- Links the body to one leg of a small walking robot: it swings about an upright barrel and carries the thigh's level hinge.
- Datum: the swing axis at the barrel's mid-height; x along the leg.
- Barrel: 24 mm across, 10 mm high. PTFE washers, 18 × 22 mm, stand 0.25 mm out of each end.
- Thigh hinge at x 26, z 0: a 6 mm pin across a fork with a 5.2 mm gap. The thigh turns from 10° above level to 40° below.
- A lever lies on top at z 8. It drives the carrier through a five-sided key, 3.9 mm from axis to flat, whose 6 mm pin runs down through the barrel; a 2 mm screw holds it from below.
- A spring leg of 1.1 mm wire leaves the barrel 16° to one side of the leg, left or right by hip, heading 52° outward, and must push the carrier round.
- Swing 22° each way; 5 N upward at a foot 97 mm out.
- 120 a year.

The foot tips the carrier with 5 N × 97 mm = 485 N mm. A C-shaped jaw takes this on the washers: at their 20 mm mean diameter it is a couple of about 24 N. Once milled, the jaw opens 10.8 mm over 10.5 mm of barrel and washers, so it runs with 0.3 mm of play, and its edges are chamfered to slide over them.

A tongue 5 mm thick fits the fork with 0.2 mm to spare and has a 6.4 mm bore. Three small ribs spread it into the 10 mm web. Both corners of the web are bevelled for the spring's leg, so one piece serves either hand.

It is printed in ABS on its lower flange, so the layers run along the tongue. The upper flange then needs support, which leaves a rough face, so the jaw is skimmed on a mill. In a jaw printed at its finished width, a cut of 0.3 mm would double the play. So the upper flange's underside is printed 0.3 mm low, at z 5.1, and then milled back to z 5.4; the program draws the print, whose jaw opens 10.5 mm. This stock is a disc 22.6 mm across, which covers the washer and ends 0.3 mm inside the flange's chamfer. So the cut leaves all 0.4 mm of the chamfer to lead over the washer; of a 0.4 mm chamfer on the stock itself it would leave only 0.1 mm. The disc ends 1.05 mm short of the web, which gives the cutter room. The key's hole is 0.03 mm tight on each flat, for a press fit.

CAD program (FreeCAD, mm):

```python
"""Hip carrier, as printed; its jaw is then milled."""

import math

import FreeCAD as App
import Part
from FreeCAD import Vector

PLAY = 0.25  # between faces that run on each other
RUN = 0.4  # on the diameter of a plain bearing
SNUG = 0.1  # on the diameter of the pin's seat, where it must not rattle
LEAD = 0.4  # lead-in and edge chamfer
SCREW_CLEAR = 2.4
COXA = 26
BARREL_R, BARREL_H, HIP_PIN_D = 12, 10, 6
CARRIER_HALF_H, LOWER_FLANGE_R, FLANGE_BEVEL = 8, 11, 1.8
FLANGE_RECESS = (5.8, 8.4, 0.6)  # inner radius, outer radius, depth
WEB_X, WEB_W, TONGUE_T, TONGUE_NECK, KNUCKLE_R = 15, 10, 5, 12, 8
HIP_KEY_R = 3.9
HIP_KEY_GRIP = 0.03
HIP_PIN_SEAT = 1
HIP_GAP, JAW_LEAD = 0.4, 0.6  # between barrel and flange; the lower flange's lead-in
SKIM = 0.3  # stock under the upper flange, milled off after printing
SPRING_WIRE = 1.1
SPRING_R = 7
SPRING_HEADING = 52
NECK_RIB, NECK_RIB_PITCH = (1.8, 1), 2.4  # length and thickness
PIN_D = 6
X, Z = Vector(1, 0, 0), Vector(0, 0, 1)


def polygon(points):
    """The face with these corners."""
    return Part.Face(Part.makePolygon(points + points[:1]))


def turned(profile):
    """The solid of revolution about z with this (radius, z) profile."""
    return polygon([Vector(r, 0, z) for r, z in profile]).revolve(Vector(), Z, 360)


def bore(diameter, length, both=False):
    """The room of a hole from z = 0 down, with a lead-in at its mouth (at both, if it goes through)."""
    r = diameter / 2
    far = [(r + LEAD, -length), (r, LEAD - length)] if both else [(r, -length)]
    return turned([(0, 0), (0, -length)] + far + [(r, -LEAD), (r + LEAD, 0)])


def spring_leg(turn, length, half_w, half_h, hand=1):
    """A bar along a leg of the hip's spring, which leaves the coil on its tangent with this heading."""
    bar = Part.makeBox(length, 2 * half_w, 2 * half_h, Vector(0, -hand * SPRING_R - half_w, -half_h))
    return bar.rotated(Vector(), Z, hand * turn)


inner, (rib_l, rib_t) = BARREL_H / 2 + HIP_GAP, NECK_RIB

# the chamfers at the jaw lead the flanges over the washers
upper_flange = turned([
    (0, inner), (BARREL_R - LEAD, inner), (BARREL_R, inner + LEAD),
    (BARREL_R, CARRIER_HALF_H - FLANGE_BEVEL), (BARREL_R - FLANGE_BEVEL, CARRIER_HALF_H), (0, CARRIER_HALF_H),
])
lower_flange = turned([
    (0, -CARRIER_HALF_H), (LOWER_FLANGE_R, -CARRIER_HALF_H), (LOWER_FLANGE_R, -inner - JAW_LEAD),
    (LOWER_FLANGE_R - JAW_LEAD, -inner), (0, -inner),
])

web = polygon([Vector(x, WEB_W / 2, z) for x, z in (
    (FLANGE_RECESS[1], -CARRIER_HALF_H), (WEB_X - FLANGE_BEVEL, -CARRIER_HALF_H), (WEB_X, FLANGE_BEVEL - CARRIER_HALF_H),
    (WEB_X, CARRIER_HALF_H - FLANGE_BEVEL), (WEB_X - FLANGE_BEVEL, CARRIER_HALF_H), (FLANGE_RECESS[1], CARRIER_HALF_H),
)]).extrude(Vector(0, -WEB_W, 0))

# the tongue's outline runs from the neck around the knuckle
neck_x, neck_top = WEB_X - FLANGE_BEVEL, TONGUE_NECK + 1.5 - CARRIER_HALF_H
heel_x = COXA + 2
y = TONGUE_T / 2
heel = Vector(heel_x, y, -math.sqrt(KNUCKLE_R**2 - (heel_x - COXA)**2))
nape = Vector(COXA - math.sqrt(KNUCKLE_R**2 - neck_top**2), y, neck_top)
neck = Part.makePolygon([
    nape, Vector(neck_x, y, neck_top), Vector(neck_x, y, -CARRIER_HALF_H), Vector(heel_x, y, -CARRIER_HALF_H), heel,
])
knuckle = Part.Arc(heel, Vector(COXA, y, KNUCKLE_R), nape).toShape()
tongue = Part.Face(Part.Wire(neck.Edges + [knuckle])).extrude(Vector(0, -TONGUE_T, 0))

ribs = [
    polygon([
        Vector(WEB_X, -WEB_W / 2, z), Vector(WEB_X + rib_l, -TONGUE_T / 2, z),
        Vector(WEB_X + rib_l, TONGUE_T / 2, z), Vector(WEB_X, WEB_W / 2, z),
    ]).extrude(Vector(0, 0, rib_t))
    for z in [k * NECK_RIB_PITCH - rib_t / 2 for k in (-1, 0, 1)]
]
carrier = upper_flange.multiFuse([lower_flange, web, tongue] + ribs).removeSplitter()

recess_z = CARRIER_HALF_H - FLANGE_RECESS[2]
recess = Part.makeCylinder(FLANGE_RECESS[1], FLANGE_RECESS[2], Vector(0, 0, recess_z)).cut(
    Part.makeCylinder(FLANGE_RECESS[0], FLANGE_RECESS[2], Vector(0, 0, recess_z)))
carrier = carrier.cut(recess)

carrier = carrier.cut(Part.makeCylinder(BARREL_R + PLAY + 0.1, 2 * inner, Vector(0, 0, -inner)))
for hand in (1, -1):  # the spring's leg bears on one of these bevels
    leg = spring_leg(SPRING_HEADING, 2 * BARREL_R, SPRING_WIRE / 2, inner, hand)
    carrier = carrier.cut(leg).cut(leg.translated(Vector(-SPRING_WIRE, 0, 0)))

pin_bore = bore(PIN_D + RUN, TONGUE_T, both=True).rotated(Vector(), X, 90)
carrier = carrier.cut(pin_bore.translated(Vector(COXA, -TONGUE_T / 2, 0))).removeSplitter()

# the stock, a disc half sunk in the flange, ends inside its chamfer
stock = Part.makeCylinder(BARREL_R - LEAD - SKIM, 2 * SKIM, Vector(0, 0, inner - SKIM))
carrier = carrier.fuse(stock).removeSplitter()

key_corner_r = (HIP_KEY_R - HIP_KEY_GRIP) / math.cos(math.pi / 5)
key = polygon([
    Vector(key_corner_r * math.cos(2 * math.pi * i / 5), key_corner_r * math.sin(2 * math.pi * i / 5), inner - SKIM)
    for i in range(5)
]).extrude(Vector(0, 0, CARRIER_HALF_H))
carrier = carrier.cut(key)
carrier = carrier.cut(bore(HIP_PIN_D + SNUG, HIP_PIN_SEAT).translated(Vector(0, 0, -inner)))
carrier = carrier.cut(Part.makeCylinder(SCREW_CLEAR / 2, 2 * CARRIER_HALF_H, Vector(0, 0, -CARRIER_HALF_H)))

result = carrier.removeSplitter()
Part.show(result)
```
